An upright spindle turns a welding chuck. This piece holds its bearings on a deck; heights count from the deck's top.

- Deck: 12 mm thick with a 64 mm hole. Four M6 screws come up through it on a 78 mm circle and reach 13 mm above it.
- Bearings: two taper roller bearings 30 × 55 × 17, cups 13 wide. The backs of the cones sit at +30 and -32 mm, facing outward.
- Seal: a 55 × 70 × 8 lip seal above the upper bearing. Above it the spindle widens to 70 mm at +41.
- The upper cone must pass through the seal's seat.
- Load: 700 N downward with a tilting moment of 45 N m.
- Room: 46.5 mm radius above the deck.
- Heat and spatter from welding nearby.
- 300 a year.

Both cups must stay tight and in line as the pedestal warms. I turn the housing from C45, which expands like the bearing steel, so the press fit survives; aluminium would loosen. It is blackened against rust.

The cone positions put the cup shoulders at +13 and -15 mm. Between them the bore narrows to 48 mm, which makes one solid land that takes thrust both ways. The seats are bored 0.04 mm under 55.

A 63.95 mm spigot drops 30 mm through the deck and centres the piece. It leaves 4.5 mm of wall round the lower cup. Above the deck the body is 92 mm across and 40 high, which stays 1 mm below the spindle's head. The seal's seat is 70 mm wide and 8.5 deep, so the seal sits 0.5 mm below the rim.

Four M6 threads, 15 mm deep, enter from below. No screw hole opens upward to spatter.

The model, in FreeCAD:

```python
"""Bearing housing."""

import math
import FreeCAD as App
import Part
from FreeCAD import Vector

PITCH = {3: 0.5, 4: 0.7, 5: 0.8, 6: 1, 8: 1.25, 10: 1.5, 12: 1.75}  # ISO coarse threads
TAP_DRILL = {3: 2.5, 4: 3.3, 5: 4.2, 6: 5, 8: 6.8, 10: 8.5, 12: 10.2}
EDGE = 0.5  # broken edges and lead-ins
NECK_D, NECK_H, NECK_SPIGOT_D, NECK_DROP, NECK_PCD, NECK_CLOCK, NECK_THREAD = 92, 40, 64, 30, 78, 30, 15
BEARING_OD = 55
UPPER_CUP_Z, LOWER_CUP_Z, CUP_SHOULDER_D = 13, -15, 48
SEAL_OD = 70
SEAL_W = 8
Z = Vector(0, 0, 1)


def circle_of(diameter, count, start=0):
    turns = [math.radians(start + 360 * k / count) for k in range(count)]
    return [(diameter / 2 * math.cos(a), diameter / 2 * math.sin(a)) for a in turns]


def half_section(*corners):
    """The face of a turned piece, from corners (diameter, z) or (diameter, z, chamfer)."""
    spots, points = [Vector(c[0] / 2, 0, c[1]) for c in corners], []
    for k, corner in enumerate(corners):
        if len(corner) == 3:
            points += [spots[k] + (spots[n % len(spots)] - spots[k]).normalize() * corner[2] for n in (k - 1, k + 1)]
        else:
            points.append(spots[k])
    return Part.Face(Part.makePolygon(points + [points[0]]))


def sink(body, point, d, depth):
    return body.cut(Part.makeCylinder(d / 2, depth, point, Z))


def tapped(body, point, d, depth):
    """A blind thread, drilled three pitches deeper."""
    body = sink(body, point, d, depth)
    return sink(body, point, TAP_DRILL[d], depth + 3 * PITCH[d])


spigot, cup_seat, seal_floor = NECK_SPIGOT_D - 0.05, BEARING_OD - 0.04, NECK_H - SEAL_W - 0.5  # cup seats P7
section = half_section((cup_seat, -NECK_DROP, 1), (spigot, -NECK_DROP, 1), (spigot, 0), (NECK_D, 0, EDGE), (NECK_D, NECK_H, 1), (SEAL_OD, NECK_H, EDGE), (SEAL_OD, seal_floor),
                       (cup_seat, seal_floor, 1), (cup_seat, UPPER_CUP_Z), (CUP_SHOULDER_D, UPPER_CUP_Z), (CUP_SHOULDER_D, LOWER_CUP_Z), (cup_seat, LOWER_CUP_Z))
housing = section.revolve(Vector(0, 0, 0), Z, 360)
for x, y in circle_of(NECK_PCD, 4, NECK_CLOCK):
    housing = tapped(housing, Vector(x, y, 0), 6, NECK_THREAD)

result = housing
Part.show(result)
```
